Beside a robot's elbow the casting has an open pocket. We want it screened from carton scraps, and dealers want a place there to fix a customer's small parts. Sizes are forward and up from the elbow's axis.
- The casting offers a flat upright face with M6 threads at (147, −22), (251, 70) and (251, 100).
- The pocket lies roughly between 100 and 244 mm forward and −22 and 124 mm up. It need not be sealed, and its upper edge may stay open.
- Customers' parts, up to 1 kg, go on two M6 screws at (160, 80) and (195, 80), with nuts behind.
- The casting's lower edge slopes from (72, −122) to (262, 52). Don't stand out past it by more than 15 mm.
- Quantity: 1,500 a year.

Everything lies in one plane, so a flat laser-cut plate is enough, with no bend. I take S235, 3 mm thick: a 1 kg part shaken at several g loads it with some tens of newtons.

The plate is 162 mm high and 132 mm wide and covers most of the pocket. It leaves a strip open along the top and at the rear tip. One corner is cut off at a slant, 99 by 110 mm, so that the edge roughly follows the casting's slope instead of sticking out below it.

Three 6.6 mm holes match the threads. They stand at opposite ends of the plate, which keeps it from rattling. The two 7 mm holes for customers' parts lie over the pocket, so there is room behind them for nuts and screw ends. The other corners are rounded to 5 mm, and the plate is powder coated.

The model, in build123d:

```python
"""Elbow plate. From the elbow's axis x runs up and y rearward, so forward is -y; z = 0 lies on the casting."""

from typing import NamedTuple
from build123d import *

Y = Vector(0, 1, 0)


class Sheet(NamedTuple):
    """Sheet bent square along y. The path is its underside in x and z; the metal lies to the left."""
    thickness: float
    path: tuple
    span: tuple
    holes: tuple = ()  # leg, distance along it, y, diameter
    windows: tuple = ()  # leg, distance along it, y, length, width
    corner: tuple = ()  # a corner cut off the first leg, by a slant that ends 1 mm outside the sheet: along the leg from its start, along y from 1 mm outside


CLEAR = {4: 4.5, 6: 6.6, 8: 9, 10: 11, 12: 13.5, 16: 17.5, 20: 22}
SHEET_CORNER = 5
SPARE_HOLE = 7
ELBOW_PLATE = Sheet(3, ((-50, 0), (112, 0)), (-260, -128),
                    holes=((0, 28, -147, CLEAR[6]), (0, 150, -251, CLEAR[6]), (0, 120, -251, CLEAR[6]),
                           *((0, 130, y, SPARE_HOLE) for y in (-160, -195))),
                    corner=(100, 112))


def outline(corners):
    """A closed sketch through corners, each with its radius if it has one."""
    turning = sum(a[0] * b[1] - b[0] * a[1] for a, b in zip(corners, (*corners[1:], corners[0])))
    with BuildSketch() as sketch:
        Polygon(*(corner[:2] for corner in corners[::1 if turning > 0 else -1]), align=None)
        for u, v, *radius in corners:
            if radius:
                fillet(sketch.vertices().sort_by_distance((u, v, 0))[0], radius[0])
    return sketch.sketch


def oblong_corners(length, width, radius, x=0, y=0):
    return [(x + u * length / 2, y + v * width / 2, radius) for u, v in ((-1, -1), (1, -1), (1, 1), (-1, 1))]


def oblong(*sizes, **place):
    return outline(oblong_corners(*sizes, **place))


def spun(*corners):
    """A solid of revolution about z through corners given by radius and height."""
    profile = Plane.XZ * outline(corners)
    with BuildPart() as part:
        revolve(profile, Axis.Z)
    return part.part


def ring(inner, outer, low, high):
    return spun((inner / 2, low), (outer / 2, low), (outer / 2, high), (inner / 2, high))


def prism(sketch, low, high, taper=0, edge=0):
    """The sketch drawn from low to high, with draft and a rounded far edge."""
    section = Pos(0, 0, low) * sketch
    with BuildPart() as part:
        extrude(section, high - low, taper=taper)
        if edge:
            fillet(part.faces().sort_by(Axis.Z)[-1 if high > low else 0].edges(), edge)
    return part.part


def legs(sheet):
    """The start of each leg and the way that it runs."""
    points = [Vector(x, 0, z) for x, z in sheet.path]
    return [(a, (b - a).normalized()) for a, b in zip(points, points[1:])]


def cut_corner(sheet):
    edge = sheet.span[0] - 1
    return outline(((-1, edge), (sheet.corner[0], edge), (-1, edge + sheet.corner[1])))


def window_corner(length, width):
    return min(SHEET_CORNER, 0.4 * length, 0.4 * width)


sheet = ELBOW_PLATE

t, (y0, y1) = sheet.thickness, sheet.span
ways = [way for _, way in legs(sheet)]
under, over = [], []
for (x, z), a, b in zip(sheet.path, (ways[0], *ways), (*ways, ways[-1])):
    up, turn = (a.cross(Y) + b.cross(Y)) * t / (1 + a.dot(b)), round(a.cross(Y).dot(b))
    under.append((x, z, t * (3 + turn) / 2) if turn else (x, z))
    over.append((x + up.X, z + up.Z, t * (3 - turn) / 2) if turn else (x + up.X, z + up.Z))
faces = [Plane(start, x_dir=way, z_dir=way.cross(Y)) for start, way in legs(sheet)]
with BuildPart() as part:
    add(Plane.XZ * prism(outline(under + over[::-1]), -y1, -y0))
    ends = [Vector((under[k][0] + over[k][0]) / 2, y, (under[k][1] + over[k][1]) / 2) for k in (0, -1) for y in sheet.span]
    fillet([edge for edge in part.edges() if any((edge.center() - end).length < 0.01 for end in ends)], SHEET_CORNER)
    if sheet.corner:
        add(faces[0] * prism(cut_corner(sheet), -1, t + 1), mode=Mode.SUBTRACT)
    for leg, s, y, d in sheet.holes:
        add(faces[leg] * Pos(s, y) * ring(0, d, -1, t + 1), mode=Mode.SUBTRACT)
    for leg, s, y, length, width in sheet.windows:
        add(faces[leg] * prism(oblong(length, width, window_corner(length, width), s, y), -1, t + 1), mode=Mode.SUBTRACT)

result = part.part
```
